A prosthetic hand bends at the wrist on two short steel axles, one on each side. Each axle turns in a bush pressed into an aluminium lug. Design the bush.

- Axle: 5.96 mm diameter. Its full diameter reaches 3.6 mm into the lug from the outer face.
- Lug: reamed hole of 7.00 mm, 4.1 mm long. The bush goes in from the outer face and must not stand out at either end.
- Motion: 40° in all, by hand, some dozens of times a day.
- Load: with the wrist locked and 20 kg held on a level forearm, the lock pins push about 1,450 N on one bush. It stands still then.
- Free play must stay small, since the wearer feels it at the fingertips.
- Damp air, -10 to 45 °C, no regular oiling.
- 400 a year.

The standing load decides the material. Over the 6 × 3.6 mm that the axle bears on, it makes 1,450 / 21.6 = 67 MPa, at which a plain polymer such as acetal would creep and leave the wrist loose. Phosphor bronze carries it and tolerates slow, poorly oiled motion.

Hole and axle leave a wall of only 0.5 mm, so the bush is turned and bored from rod. The outside is 7.03 mm, a 0.03 mm press fit in the lug. Pressing closes the bore, so it is made 6.03 mm and ends near 6.00 mm, which leaves about 0.04 mm on the axle.

The length is 4.0 mm, 0.1 mm less than the lug, so neither end stands out. One end has a small outside chamfer to lead it into the hole. There is no flange.

CAD program (build123d, mm):

```python
"""Wrist bush."""

import math
from build123d import *

ADD = Mode.ADD
AXLE_D = 6
SQUEEZE = 0.05
BUSH_D, BUSHES = 7, {"axle": (1.5, SQUEEZE), "wrist": (4, 0.03)}  # length, oversize


def path(points, closed=True):
    """Lines through (u, v) or (u, v, corner radius)."""
    spots, corners = [Vector(*p[:2]) for p in points], []
    for k, (point, here) in enumerate(zip(points, spots)):
        if len(point) < 3:
            corners.append((here, None, here))
            continue
        back, on = (spots[k - 1] - here).normalized(), (spots[(k + 1) % len(spots)] - here).normalized()
        half = math.radians(back.get_angle(on)) / 2
        reach, sag = point[2] / math.tan(half), point[2] / math.sin(half) - point[2]
        corners.append((here + back * reach, here + (back + on).normalized() * sag, here + on * reach))
    edges = []
    for k, (start, middle, end) in enumerate(corners):
        if middle is not None:
            edges.append(Edge.make_three_point_arc(start, middle, end))
        following = corners[(k + 1) % len(corners)][0]
        if (closed or k < len(corners) - 1) and (following - end).length > 1e-6:
            edges.append(Edge.make_line(end, following))
    return Wire(edges)


def filled(wire):
    face = Face(wire)
    return face if face.normal_at().Z > 0 else -face


def outline(points):
    return filled(path(points))


def turned(profile, mode=ADD, at=Location()):
    """Revolves (diameter, z) or (diameter, z, corner radius) about z."""
    face = Plane.XZ * outline([(d / 2, *rest) for d, *rest in profile])
    return revolve(at * face, Axis.Z.located(at), mode=mode)


def bush_profile(length, over):
    d = BUSH_D + over
    return [(d - 0.3, length), (d, length - 0.3), (d, 0)]


def bush(length, over):
    with BuildPart() as part:
        turned([(AXLE_D + over, length), *bush_profile(length, over), (AXLE_D + over, 0)])  # the bore closes to size when pressed in
    return part.part


result = bush(*BUSHES['wrist'])
```
